At a drone's tail, one piece holds two antennas. The datum is midway between two upright 5 mm posts, 20 mm apart, on the plate they stand on; y points rearward.

- Sit on the posts' lower 20 mm. Another piece sits above.
- Video antenna: an SMA jack with 6.35 mm thread and an 8 mm hexagon, 3 mm thick, behind the panel. It points rearward, 35 degrees up. The hexagon must not turn when the antenna is screwed on.
- That antenna is 163 mm long, weighs 12 g and may see 5 g.
- Control antenna: a level crosswise rod, 134 mm long. It is 3.2 mm thick from 11 to 16.6 mm either side of its middle, and 4.4 mm at the middle. Its lead runs forward out of a stem 3.8 mm thick, which ends 9 mm ahead of the rod's axis. Hold it at least 20 mm behind the metal plates, which end at y = 12. It goes in from behind, by hand.
- Both antennas get knocked in crashes and should give way unbroken.

Antennas that must give way unbroken ask for a rubbery plastic, so the mount is moulded in TPU. Two sleeves with 4.8 mm bores stretch over the 5 mm posts and hold by friction along 20 mm.

The jack sits in a 3 mm panel leaning at 35 degrees, through a 6.5 mm hole. Behind it two ribs stand 7.8 mm apart and grip the 8 mm hexagon. The antenna's moment is at most 0.012 kg x 5 x 9.81 x 163 mm = 96 N mm, which the two posts take as a pair.

A fork reaches back to carry the rod at y = 35.3 mm, 23 mm behind the metal. Each prong ends in a jaw with a 2.9 mm seat behind a 1.6 mm mouth. The 3.2 mm rod snaps in and stays squeezed, and it can pull out in a crash. A tunnel 4.8 mm wide takes its lead forward.

Pockets cored from below thin the fork's thick parts, and the walls have 1 to 3 degrees of draft.

The part in FreeCAD (millimetres):

```python
"""Antenna mount."""

import math

import FreeCAD as App
import Part
from FreeCAD import Vector

TAIL_POST = (10, 98.3)


def both(points):
    """The points and their images across the centre line."""
    return [(side * x, y) for x, y in points for side in (1, -1)]


def across(half):
    """A whole outline from its +x half; corners are (x, y, radius)."""
    return half + [(-x, y, r) for x, y, r in reversed(half) if x]


def along(half):
    """The same from its +y half."""
    return half + [(x, -y, r) for x, y, r in reversed(half) if y]


def turned(x, y, angle):
    c, s = math.cos(math.radians(angle)), math.sin(math.radians(angle))
    return x * c - y * s, x * s + y * c


RAKE, DRAFT, SHUT_DRAFT = 35, 1, 3
SLEEVE_D, SLEEVE_BORE, MOUNT_H = 8.4, 4.8, 20
PANEL_T = 3
JACK_AT = (15.7, 13)
FORK_H, TOWER_W, TOWER_H, WELL_W, SMA_HOLE, TUNNEL_W, TUNNEL_H = 8, 23.2, 18.3, 16.6, 6.5, 4.8, 6.3
CROTCH = (6.8, 32.9, 0)
MOUNT_PLAN = across([(11.8, 0, 0), (11.8, 19.4, 0), (8.6, 22.2, 0), (8.6, 25, 0), (10.8, 28.2, 0), (13.6, 28.6, 0), (16.3, 31.5, 0), (16.3, 41.3, 0),
                     (12.7, 41.3, 0), (12.7, 32.6, 0), (11.6, 31.3, 0), (7.8, 31.3, 0), CROTCH])
FORK_POCKET = [(4.2, 19.3, 0.6), (9, 19.3, 0.6), (6.8, 21.6, 0.6), (6.8, 25.6, 0.6), (9.4, 29.5, 0.6), (4.2, 29.5, 0.6)]  # cored from below
DIPOLE_Y = 35.3
DIPOLE_Z = 4
DIPOLE_GRIP = 3.2
JAW_SEAT, JAW_MOUTH = DIPOLE_GRIP - 0.3, 1.6
SMA_AF = 8
JACK_HEX, JACK_GRIP = 3, 0.2  # two ribs behind the panel grip the jack's hexagon
UP = Vector(0, 0, 1)


def raked(origin, out, up):
    """(y, z) of a point that lies out along the tail's rake and up across it."""
    y, z = turned(out, up, RAKE)
    return origin[0] + y, origin[1] + z


def lean(height, angle=DRAFT):
    return height * math.tan(math.radians(angle))


def prism(points, direction):
    return Part.Face(Part.makePolygon(points + points[:1])).extrude(direction)


def drafted_block(corners, height):
    """A block on the anticlockwise outline of corners (x, y, radius), whose sides lean in.

    The sides turn about a sharp inner corner in a cone that has its tip at the foot.
    """
    inset = lean(height)
    points = [Vector(x, y, 0) for x, y, _ in corners]
    faces, floor, roof, rails = [], [], [], []
    for i, point in enumerate(points):
        radius = corners[i][2]
        ahead = (point - points[i - 1]).normalize()
        after = (points[(i + 1) % len(points)] - point).normalize()
        inward, inward_after = UP.cross(ahead), UP.cross(after)
        turn = math.degrees(math.atan2(ahead.cross(after).z, ahead.dot(after)))
        if turn > 0 and not radius:
            miter = (inward + inward_after) * (inset / (1 + inward.dot(inward_after)))
            rail = (point, point + miter + UP * height)
            rails.append((rail, rail))
            continue
        side = 1 if turn > 0 else -1
        start = point - ahead * (radius * math.tan(math.radians(abs(turn) / 2)))
        centre = start + inward * (side * radius)
        first = (start, start + inward * inset + UP * height)
        middle, last = [[centre + App.Rotation(UP, angle).multVec(p - centre) for p in first] for angle in (turn / 2, turn)]
        rails.append((first, last))
        faces.append(Part.makeLine(*first).revolve(centre, UP * side, abs(turn)))
        if radius:
            floor.append(Part.Arc(first[0], middle[0], last[0]).toShape())
        roof.append(Part.Arc(first[1], middle[1], last[1]).toShape())
    for (_, a), (b, _) in zip(rails, rails[1:] + rails[:1]):
        faces.append(Part.Face(Part.makePolygon([a[0], b[0], b[1], a[1], a[0]])))
        floor.append(Part.makeLine(a[0], b[0]))
        roof.append(Part.makeLine(a[1], b[1]))
    faces += [Part.Face(Part.Wire(Part.sortEdges(edges)[0])) for edges in (floor, roof)]
    block = Part.Solid(Part.Shell(faces))
    if block.Volume < 0:
        block.reverse()
    return block


def drafted_bar(width, y0, y1, z0, z1, narrowing=1):
    """A bar along y, width wide at z0, whose sides lean in (1) or out (-1) toward z1."""
    corners = across([(width / 2, z0, 0), (width / 2 - narrowing * lean(z1 - z0), z1, 0)])
    return prism([Vector(x, y0, z) for x, z, _ in corners], Vector(0, y1 - y0, 0))


def side_profile(points, width):
    return prism([Vector(-width / 2, y, z) for y, z in points], Vector(width, 0, 0))


def antenna_mount_body():
    """The mount's outside, before the room under its panel, its holes and jaws are cut."""
    on_panel = lambda out, z: (raked(JACK_AT, out, 0)[0] - lean(z - raked(JACK_AT, out, 0)[1], RAKE), z)
    top = on_panel(-PANEL_T, TOWER_H)
    body = drafted_block(MOUNT_PLAN, FORK_H)
    half, nose, _ = CROTCH
    body = body.cut(side_profile([(nose, 0), (nose + 1, 0), (nose + 1, FORK_H), (nose - lean(FORK_H, SHUT_DRAFT), FORK_H)], 2 * half + 2))
    tower = side_profile([(1, FORK_H), (1, TOWER_H), on_panel(0, TOWER_H), on_panel(0, FORK_H)], 40)
    body = body.fuse(tower.common(drafted_bar(TOWER_W, 0, 25, FORK_H, TOWER_H))).removeSplitter()
    well = side_profile([(-5, 0), (top[0] - lean(TOWER_H, SHUT_DRAFT), 0), top, (-5, TOWER_H)], 40)
    body = body.cut(well.common(drafted_bar(WELL_W - 2 * lean(TOWER_H), -5, 25, 0, TOWER_H, -1)))
    sleeves = [Part.makeCone(SLEEVE_D / 2 + 0.2, SLEEVE_D / 2 + 0.2 - lean(MOUNT_H), MOUNT_H, Vector(x, y, 0))
               for x, y in both([(TAIL_POST[0], 0)])]
    return body.fuse(sleeves).removeSplitter()


def jaw_slot(x0, x1):
    """The seat of the receiver's dipole, with its narrower mouth and lead-in."""
    tip = max(y for _, y, _ in MOUNT_PLAN)
    seat = Part.makeCylinder(JAW_SEAT / 2, x1 - x0, Vector(x0, DIPOLE_Y, DIPOLE_Z), Vector(1, 0, 0))
    corners = along([(0, JAW_MOUTH / 2, 0), (2.5, JAW_MOUTH / 2, 0), (tip - DIPOLE_Y + 1, DIPOLE_GRIP / 2 + 0.5, 0)])
    mouth = prism([Vector(x0, DIPOLE_Y + y, DIPOLE_Z + z) for y, z, _ in corners], Vector(x1 - x0, 0, 0))
    return seat.fuse(mouth).removeSplitter()


def jack_hole():
    return Part.makeCylinder(SMA_HOLE / 2, PANEL_T, Vector(0, *raked(JACK_AT, -PANEL_T, 0)), Vector(0, *turned(1, 0, RAKE)))


def fork_pockets():
    pocket = drafted_block(FORK_POCKET, TUNNEL_H)
    return [pocket, pocket.mirror(Vector(0, 0, 0), Vector(1, 0, 0))]


on_back = lambda z: (raked(JACK_AT, -PANEL_T, 0)[0] - lean(z - raked(JACK_AT, -PANEL_T, 0)[1], RAKE), z)
top, knee = on_back(TOWER_H), on_back(TUNNEL_H - 1)
mount = antenna_mount_body()
room = side_profile([(top[0] - lean(TOWER_H, SHUT_DRAFT), 0), top, knee, (knee[0] + lean(knee[1]), 0)], 40)
ribs = side_profile([raked(JACK_AT, out, up) for out, up in ((0, -25), (0, 25), (-PANEL_T - JACK_HEX, 25), (-PANEL_T - JACK_HEX, -25))], 40)
ribs = ribs.cut(drafted_bar(SMA_AF - JACK_GRIP + 2 * lean(raked(JACK_AT, -PANEL_T, 0)[1]), 0, 25, 0, TOWER_H))
mount = mount.cut(room.common(drafted_bar(WELL_W + 0.4, 0, 25, 0, TOWER_H)).cut(ribs))
mount = mount.cut(drafted_bar(TUNNEL_W, 12, DIPOLE_Y, 0, TUNNEL_H))
for pocket in fork_pockets():
    mount = mount.cut(pocket)
for x, y in both([(TAIL_POST[0], 0)]):
    mount = mount.cut(Part.makeCylinder(SLEEVE_BORE / 2, MOUNT_H + 2, Vector(x, y, -1)))
mount = mount.cut(jack_hole())
for slot in (jaw_slot(12, 20), jaw_slot(-20, -12)):
    mount = mount.cut(slot)

result = mount.removeSplitter()
Part.show(result)
```
